Magnet body of a servo motor's spring-applied brake, 3,000 a year. Datum is its seat, which must also carry off the coil's 17 W.

- Seat: hub face 42 mm across with a 29 mm centring bore; three 10 mm bosses, tapped M4, on a 69 mm circle at 90°, 210° and 330°.
- Coil: potted ring, 36.2 mm inside, 59.8 mm outside, 16.5 mm long. Two fixed 1.4 mm leads leave it outward at 105° through a 5 mm bush.
- Armature: 78 mm across, its near face at 22.25 mm when shut; the coil draws it back 0.25 mm. Six open notches in its rim, 8.3 mm wide, clear the spacers and the heads of the M4 mounting screws, which stand on the pole face.
- Six springs on the 69 mm circle, every 60° from 0°: 6 mm outside, 18 mm free, 11.6 N/mm; 310 N together when shut.
- Three spacers on that circle at 30°, 150° and 270°, with 5.9 mm pilots 2 mm long; their M4 screws reach 11 mm in.

Shaft: 14 mm. Room: 80 mm across.

The body is the iron of the magnet, so it is low-carbon steel, turned from free-cutting bar. It is 78 mm across, to match the armature. The pole face lies at 22 mm, which leaves the 0.25 mm stroke.

The coil groove runs from 36 to 60 mm and is 17 mm deep, so the coil sits 0.5 mm below the poles and 5 mm of steel closes the circuit behind it. That flat back lies on the seat and passes on the heat. A 2 mm spigot centres it.

Each spring must give 52 N, so it is pressed 4.45 mm to 13.55 mm; less the stroke, the pockets are 13.3 mm deep. At 6.5 mm wide they leave 1.25 mm of wall in the outer pole. Counterbores of 6 mm place the spacers over their threads. A 3 mm slit above the 5 mm lead hole lets the coil drop in with its leads on.

The model, in build123d:

```python
"""Brake body."""

from math import cos, radians, sin, tan
from build123d import *

PITCH = {2.5: 0.45, 3: 0.5, 4: 0.7, 5: 0.8}
CLEAR = {2.5: 2.7, 3: 3.4, 4: 4.5}
DRILL_POINT = 140
LEAD = 0.5  # lead-in chamfer of seats and spigots
PILOT_PLAY = 0.03
THREE, BETWEEN = (90, 210, 330), (30, 150, 270)
ABUTMENT_D = 29
BRAKE_D = 78
BRAKE_PCD = 69
BODY_L, BODY_BORE, BODY_SPIGOT_L, COIL_GROOVE, COIL_DEPTH = 22, 17, 2, (36, 60), 17
SPRINGS = 6
SPRING_POCKET_D = 6.5
SPRING_POCKET = 13.3
SPACER_PILOT_D = 6
SPACER_PILOT_L = 2
SPACER_THREAD = 12.5
LEAD_HOLE_D, LEAD_HOLE_DOWN, LEAD_HOLE_ANGLE, LEAD_SLIT = 5, 6, 105, 3


def polar(r, angle):
    return r * cos(radians(angle)), r * sin(radians(angle))


def circle_of(pcd, angles):
    return [polar(pcd / 2, a) for a in angles]


def slope(angle):
    return tan(radians(angle))


def outline(points, radius=0, plane=Plane.XY):
    """A closed polygon on a plane, its corners rounded."""
    with BuildSketch(plane) as sketch:
        with BuildLine():
            Polyline(*points, close=True)
        make_face()
        if radius:
            fillet(sketch.vertices(), radius)
    return sketch.sketch


def section(points):
    """The half section (radius, z) of a round piece."""
    return outline(points, plane=Plane.XZ)


def ring_section(bore, d, z0, z1, lead=0.0, edge=0.0):
    """The half section of a ring, with chamfers at its bore (lead) and outside (edge)."""
    r, big = bore / 2, d / 2
    points = [(r, z0 + lead), (r + lead, z0), (big - edge, z0), (big, z0 + edge), (big, z1 - edge), (big - edge, z1), (r + lead, z1), (r, z1 - lead)]
    return section(list(dict.fromkeys(points)))


def facing_rear(z, places):
    return [Pos(x, y, z) for x, y in places]


def drill_depth(d, thread):
    """How deep the full diameter of the tap drill goes."""
    return thread + 3 * PITCH[d]


class BlindHole(BasePartObject):
    """A drilled hole along -z that ends in the drill's point; with a thread, d is its major diameter."""

    def __init__(self, d, depth, thread=False, mode=Mode.SUBTRACT):
        r, end = ((d - PITCH[d]) / 2, drill_depth(d, depth)) if thread else (d / 2, depth)
        points = [(0, 0), (d / 2, 0), (d / 2, -depth), (r, -depth), (r, -end), (0, -end - r / slope(DRILL_POINT / 2))]
        super().__init__(Solid.revolve(Face(Wire.make_polygon([(x, 0, z) for x, z in dict.fromkeys(points)])), 360, Axis.Z), mode=mode)


UP = (Align.CENTER, Align.CENTER, Align.MIN)
DOWN = (Align.CENTER, Align.CENTER, Align.MAX)
SPRING_ANGLES = [k * 360 / SPRINGS for k in range(SPRINGS)]
PILOT_HOLE, BODY_SPIGOT_R = SPACER_PILOT_L + 0.5, (ABUTMENT_D - PILOT_PLAY) / 2
BODY_BACK = [(BODY_SPIGOT_R - LEAD, -BODY_SPIGOT_L), (BODY_SPIGOT_R, LEAD - BODY_SPIGOT_L), (BODY_SPIGOT_R, 0), (BRAKE_D / 2 - LEAD, 0), (BRAKE_D / 2, LEAD)]
BODY_RIM = [(BRAKE_D / 2 - LEAD, BODY_L), (BRAKE_D / 2, BODY_L - LEAD)]

with BuildPart() as body:
    revolve(section([(BODY_BORE / 2, -BODY_SPIGOT_L), *BODY_BACK, *BODY_RIM[::-1], (BODY_BORE / 2, BODY_L)]), Axis.Z)
    revolve(ring_section(*COIL_GROOVE, BODY_L - COIL_DEPTH, BODY_L), Axis.Z, mode=Mode.SUBTRACT)
    with Locations(facing_rear(BODY_L, circle_of(BRAKE_PCD, SPRING_ANGLES))):
        Cylinder(SPRING_POCKET_D / 2, SPRING_POCKET, align=DOWN, mode=Mode.SUBTRACT)
    with Locations(circle_of(BRAKE_PCD, THREE)):
        Hole(CLEAR[4] / 2)
    with Locations(facing_rear(BODY_L, circle_of(BRAKE_PCD, BETWEEN))):
        BlindHole(4, SPACER_THREAD, thread=True)
        Cylinder(SPACER_PILOT_D / 2, PILOT_HOLE, align=DOWN, mode=Mode.SUBTRACT)
    # The coil's leads drop through a slit into their hole
    with Locations(Rot(0, 0, LEAD_HOLE_ANGLE) * Pos(COIL_GROOVE[1] / 2 - 1, 0, BODY_L - LEAD_HOLE_DOWN)):
        Cylinder(LEAD_HOLE_D / 2, BRAKE_D / 2, rotation=(0, 90, 0), align=UP, mode=Mode.SUBTRACT)
        Box(BRAKE_D / 2, LEAD_SLIT, LEAD_HOLE_DOWN, align=(Align.MIN, Align.CENTER, Align.MIN), mode=Mode.SUBTRACT)

result = body.part
```
